An outrigger folds out from each side of a tile cutter to hold up overhanging tile. Design its body.

Datum: the M8 pivot bolt; x points outward, y along the frame. The frame's upright side is at x -20. The arm swings 90 degrees, from square out to lying along the frame with its -y side inward, and should stop at both ends. Its top face is 48 mm above the floor. A sprung pad, 91 mm wide from y -20 to 71 and ending at x 231, sits on four 12.5 mm sliding sleeves at x 71.5 and 181.5, y -1 and 52. A 3 mm steel plate under the heel takes the bending at the pivot. Below it the bolt is held by a fixed bracket, which reaches from the frame to x 25 and 25 mm to each side of the bolt, with its top 41 mm above the floor. The outer end stands on two push-in rubber feet, 2.5 mm thick, for 8 mm holes. On a narrow bench it hangs free with 100 N on its end. We build 8,000 a year.

A folded channel gives a flat top for the sleeves and two deep sides against bending, so the arm is laser cut and bent from 2 mm S235 and powder coated after welding. It is 91 mm wide like its pad, and its end is closed by a folded flap.

The frame is 20 mm from the pivot, and so are the arm's back edge and its -y side. Each lies flat against the frame at one end of the swing and stops it. A square corner between them would be 28 mm from the pivot and jam. I cut the side wall away as far as x 33 and round the heel, which keeps that corner within 20 mm. The long cut also lets the wall swing past the bracket, whose corners are 35 mm from the pivot: what is left of the wall starts 38 mm from it.

The sides end 7.5 mm above the floor, except for two 30 mm tabs that fold inward at 2.5 mm. They take the rubber feet, 211 mm out and 65 mm apart.

The part in FreeCAD (millimetres):

```python
"""Arm."""

import math

import FreeCAD as App
import Part
from FreeCAD import Vector

SHEET, BEND_R = 2, 2
BASE_TOP = 48
PLATE_W = 91
MOUNT_ROWS = 53
MOUNT_HOLE = 13
UNDER = BASE_TOP - SHEET
ARM_OFFSET = 20
ARM_L = 231
ARM_HEEL = 33
ARM_PAD_L = 209
ARM_PITCH = 110
ARM_SOLE, ARM_TAB, ARM_LIP, ARM_FOOT_IN, FOOT_HOLE = 2.5, 30, 22, 13, 8  # two tabs carry rubber feet
ARM_HOLE = 8.4
ARM_PAD = Vector(ARM_L - ARM_PAD_L / 2, PLATE_W / 2 - ARM_OFFSET, 0)


def block(x0, x1, y0, y1, z0, z1):
    """A box between two corners."""
    return Part.makeBox(x1 - x0, y1 - y0, z1 - z0, Vector(x0, y0, z0))


def round_along_x(box, radius):
    """A box with its four lengthwise edges rounded."""
    edges = [e for e in box.Edges if abs(e.tangentAt(e.FirstParameter).x) > 0.9]
    return box.makeFillet(radius, edges)


def channel(width, bottom, lip):
    """A sheet folded down on both sides, and in again underneath."""
    y0, y1 = ARM_PAD.y - width / 2, ARM_PAD.y + width / 2
    outer = round_along_x(block(-ARM_OFFSET, ARM_L, y0, y1, bottom, BASE_TOP), BEND_R + SHEET)
    inner = round_along_x(block(-ARM_OFFSET, ARM_L, y0 + SHEET, y1 - SHEET, bottom + SHEET, UNDER), BEND_R)
    gap = block(-ARM_OFFSET, ARM_L, y0 + lip, y1 - lip, 0, BASE_TOP / 2)
    return outer.cut(inner).cut(gap)


ARM_LEFT, ARM_RIGHT, RELIEF, CORNER_GAP = -ARM_OFFSET, PLATE_W - ARM_OFFSET, SHEET + BEND_R + 1, 0.4
ARM_SKIRT, ARM_TAB_X = ARM_SOLE + RELIEF, (ARM_L - RELIEF - ARM_TAB, ARM_L - RELIEF)
ARM_FEET = [(sum(ARM_TAB_X) / 2, y) for y in (ARM_LEFT + ARM_FOOT_IN, ARM_RIGHT - ARM_FOOT_IN)]

arm = channel(PLATE_W, ARM_SOLE, ARM_LIP)
for x0, x1 in ((-ARM_OFFSET, ARM_TAB_X[0]), (ARM_TAB_X[1], ARM_L)):
    arm = arm.cut(block(x0, x1, ARM_LEFT, ARM_RIGHT, 0, ARM_SKIRT))
for x, y in ARM_FEET:
    arm = arm.cut(Part.makeCylinder(FOOT_HOLE / 2, ARM_SKIRT, Vector(x, y, 0)))

inside = ARM_LEFT + SHEET + CORNER_GAP, ARM_RIGHT - SHEET - CORNER_GAP
arm = arm.cut(block(ARM_L - RELIEF, ARM_L, ARM_LEFT, ARM_RIGHT, BASE_TOP - RELIEF, BASE_TOP))
bend_x, bend_z = ARM_L - SHEET - BEND_R, UNDER - BEND_R
outer_mid = (BEND_R + SHEET) * math.sqrt(0.5)
inner_mid = BEND_R * math.sqrt(0.5)
p = [
    Vector(x, inside[0], z)
    for x, z in (
        (ARM_L - RELIEF, BASE_TOP),
        (bend_x, BASE_TOP),
        (bend_x + outer_mid, bend_z + outer_mid),
        (ARM_L, bend_z),
        (ARM_L, ARM_SOLE),
        (ARM_L - SHEET, ARM_SOLE),
        (ARM_L - SHEET, bend_z),
        (bend_x + inner_mid, bend_z + inner_mid),
        (bend_x, UNDER),
        (ARM_L - RELIEF, UNDER),
    )
]
profile = Part.Wire([
    Part.LineSegment(p[0], p[1]).toShape(),
    Part.Arc(p[1], p[2], p[3]).toShape(),
    Part.LineSegment(p[3], p[4]).toShape(),
    Part.LineSegment(p[4], p[5]).toShape(),
    Part.LineSegment(p[5], p[6]).toShape(),
    Part.Arc(p[6], p[7], p[8]).toShape(),
    Part.LineSegment(p[8], p[9]).toShape(),
    Part.LineSegment(p[9], p[0]).toShape(),
])
flap = Part.Face(profile).extrude(Vector(0, inside[1] - inside[0], 0))
for y in (ARM_LEFT, ARM_RIGHT - RELIEF):
    flap = flap.cut(block(0, ARM_L, y, y + RELIEF, BASE_TOP - RELIEF, BASE_TOP))
arm = arm.fuse(flap).removeSplitter()

heel_r = ARM_OFFSET - RELIEF
heel_start = Vector(-RELIEF, ARM_LEFT + RELIEF, 0)
heel_mid = Vector(-RELIEF - heel_r * math.sqrt(0.5), -heel_r * math.sqrt(0.5), 0)
heel_end = Vector(-ARM_OFFSET, 0, 0)
heel_sides = Part.makePolygon([
    heel_end,
    Vector(-ARM_OFFSET - 5, 0, 0),
    Vector(-ARM_OFFSET - 5, ARM_LEFT - 5, 0),
    Vector(ARM_HEEL, ARM_LEFT - 5, 0),
    Vector(ARM_HEEL, ARM_LEFT + RELIEF, 0),
    heel_start,
])
heel_wire = Part.Wire([Part.Arc(heel_start, heel_mid, heel_end).toShape()] + heel_sides.Edges)
heel = Part.Face(heel_wire).extrude(Vector(0, 0, BASE_TOP))
arm = arm.cut(heel)  # room to swing

for x in (ARM_PAD.x - ARM_PITCH / 2, ARM_PAD.x + ARM_PITCH / 2):
    for y in (ARM_PAD.y - MOUNT_ROWS / 2, ARM_PAD.y + MOUNT_ROWS / 2):
        arm = arm.cut(Part.makeCylinder(MOUNT_HOLE / 2, BASE_TOP, Vector(x, y, 0)))
arm = arm.cut(Part.makeCylinder(ARM_HOLE / 2, BASE_TOP))

result = arm.removeSplitter()
Part.show(result)
```
